Between a roller's ball bearing and the arm that carries its axle, something must limit the roller's end float and keep dry dust away from the bearing. Counting outward from the end of the roller's tube, the bearing's inner ring (17 mm bore, 22.8 mm outside) ends at -1 mm and needs 0.5 mm of float, the arm's flat face is at 11.1 mm, and the turning housing has a mouth 35.6 mm across that ends at 5.5 mm. The part stays still on the 16.96 mm axle while the housing turns round it at 600 rpm, takes up to 90 N of side thrust, and is needed 6,000 times a year.

One moulding in acetal does both jobs: a collar for the thrust and a cap for the dust.

The collar runs from -0.5 mm to the arm's face, which leaves the bearing its 0.5 mm. At 21.4 mm across, its end touches only the inner ring. Under 90 N its end, about 116 mm² in area, sees 0.8 MPa.

The bore is 16.8 mm, 0.16 mm tight on the axle, so the sleeve cannot turn and dust cannot pass beneath it. Acetal takes that 1% stretch. The bore is straight for 3 mm and drafted outward from there, and a chamfer at the inner end leads it onto the axle.

The cap is a shallow cup 34.4 mm across with walls of about 1.8 mm. It ends level with the housing's rim and leaves a ring gap of 0.6 mm at its tightest, narrow enough to keep out coarse dust without rubbing. All surfaces draw straight along the axis, so the mould needs no slides.

The part in CadQuery (millimetres):

```python
"""Axle sleeve. Pressed on the axle, it spaces the inner ring from the arm; its cap closes the housing's mouth to a narrow gap"""

from math import radians, tan
import cadquery as cq

INCH = 25.4
SPAN = 11.25 * INCH  # between the arms
LEAD = 0.4
TUBE_L = 263.5
AXLE_SEAT_D = 16.96
RIM_T = 5.5
BEARING_W = 10
BEARING_Z = -11
SLEEVE_BORE = AXLE_SEAT_D - 0.16
SEAT_LAND = 3  # the bore is straight this far, and drafted beyond
DRAFT_PLASTIC = 0.55
MOUTH_R = 17.8
COLLAR_R, CAP_WALL, LABYRINTH, ROLLER_PLAY = 10.8, 1.8, 0.6, 0.5
BEARING_TOP = BEARING_Z + BEARING_W
CAP_Z = BEARING_TOP + 1.5


def slope(angle):
    return tan(radians(angle))


bore, collar, land, nose = SLEEVE_BORE / 2, BEARING_TOP + ROLLER_PLAY, CAP_Z + SEAT_LAND, (SPAN - TUBE_L) / 2
cap, under, lean = MOUTH_R - LABYRINTH, RIM_T - CAP_WALL, (nose - CAP_Z) * slope(DRAFT_PLASTIC)

sleeve = (
    cq.Workplane("XZ")
    .polyline([
        (bore, CAP_Z), (bore + LEAD, collar), (COLLAR_R - lean, collar), (COLLAR_R, under),
        (cap - CAP_WALL, under), (cap - CAP_WALL + lean, CAP_Z), (cap, CAP_Z), (cap - lean, RIM_T),
        (COLLAR_R, RIM_T), (COLLAR_R - lean, nose),
        (bore + (nose - land) * slope(DRAFT_PLASTIC), nose), (bore, land),
    ])
    .close()
    .revolve(360, (0, 0, 0), (0, 1, 0))
)

# the corners at the collar and under the cap, then the cap's outer rim
sleeve = (
    sleeve.edges("%CIRCLE")
    .filter(lambda e: COLLAR_R - 0.01 < e.radius() < cap - 1 and under - 0.01 < e.Center().z < RIM_T + 0.01)
    .fillet(0.6)
)
sleeve = (
    sleeve.edges("%CIRCLE")
    .filter(lambda e: e.radius() > cap - 1 and abs(e.Center().z - RIM_T) < 0.01)
    .fillet(1.5)
)

result = sleeve
```
